Four round trays stand one above another on a column in a shop display. Two of these parts, facing each other, hold each tray.
- Column: aluminium tube, 44.45 mm square, corners 2 mm, powder coated. It runs on above and below.
- Tray: lies flat on top, held by four M5 screws on a 100 mm circle, in line with the middles of the column's faces; two screws per part.
- Height stop: one M4 screw head per part, standing 4 mm out of a column face at its middle. Its top is 16 mm below the tray, or below the 6 mm ring that lies under the lowest tray.
- Load on a pair: 7 kg of goods, and a person's 150 N lean on the tray's edge, 222 mm out.
- No wobble may develop over time.
- 1,600 a year, so one shape should serve both sides.

A lean of 150 N at 222 mm tilts the pair with 33 N m, so grip matters more than weight. Each half has a vee that bears on two faces of the square tube and centres itself. Two M6 screws pull the halves across a 1.5 mm gap. At 4 N m each gives about 3.3 kN, so the vees press on each face with 6.7 kN / √2 = 4.7 kN. When the lean is square to a face, 2 × 4.7 kN × 16 mm / 6 holds 25 N m before a vee starts to open; friction on the other two faces must hold the rest, which is to be tested.

Every half has one clearance hole and one M6 thread, 52 mm either side of the middle. Turned round, it is its own partner, so 1,600 pieces share one program.

The 16 mm thickness reaches from tray to stop screw, which carries the weight even if friction fades. A relief in the vee's root clears the tube's corner.

It is milled from 6061 flat bar, with the clamp holes drilled across in a jig. Vee and threads stay free of powder, since a second soft coat, on top of the column's, would let the clamp settle further.

The part in CadQuery (millimetres):

```python
"""Hub half."""

import math
import cadquery as cq

CLEAR = {3: 3.4, 4: 4.5, 5: 5.5, 6: 6.6, 8: 9}  # clearance holes, ISO 273 medium
COLUMN_W = 44.45
HUB_T, HUB_GAP, HUB_PCD = 16, 1.5, 100
HUB_CORNER = 7
HUB_FILLET = 4.2
HUB_RELIEF = 3.5
HUB_BODY, HUB_EAR, HUB_SCREW_X = (84, 43), (120, 14), 52


def polar(r, degrees):
    return r * math.cos(math.radians(degrees)), r * math.sin(math.radians(degrees))


def circle_of(r, count, start=0):
    return [polar(r, start + 360 * k / count) for k in range(count)]


def hub_block(width, top):
    return (
        cq.Workplane("XY")
        .center(0, (top + HUB_GAP / 2) / 2)
        .rect(width, top - HUB_GAP / 2)
        .extrude(-HUB_T)
    )


def hub_body():
    """Half a clamp, whose vee grips two faces of the column."""
    x, y = HUB_BODY[0] / 2, HUB_EAR[1]
    inner_corners = cq.selectors.BoxSelector((-x - 1, y - 1, -HUB_T), (x + 1, y + 1, 0))
    column = (
        cq.Workplane("XY")
        .rect(COLUMN_W, COLUMN_W)
        .extrude(-HUB_T)
        .rotate((0, 0, 0), (0, 0, 1), 45)
    )
    relief = (  # relief for the column's corner
        cq.Workplane("XY")
        .center(0, COLUMN_W / math.sqrt(2) - HUB_RELIEF)
        .circle(HUB_FILLET)
        .extrude(-HUB_T)
    )
    return (
        hub_block(*HUB_BODY)
        .edges("|Z").edges(">Y").fillet(HUB_CORNER)
        .union(hub_block(*HUB_EAR))
        .edges("|Z").edges(inner_corners).fillet(HUB_FILLET)
        .cut(column)
        .cut(relief)
    )


hub = hub_body().cut(
    cq.Workplane("XY")
    .pushPoints(circle_of(HUB_PCD / 2, 4, 45)[:2])
    .circle(2.5)
    .extrude(-HUB_T)
)
for x, d in ((HUB_SCREW_X, CLEAR[6]), (-HUB_SCREW_X, 6)):
    hub = hub.cut(
        cq.Workplane("XZ", origin=(x, 0, -HUB_T / 2)).circle(d / 2).extrude(-HUB_BODY[1])
    )

result = hub
```
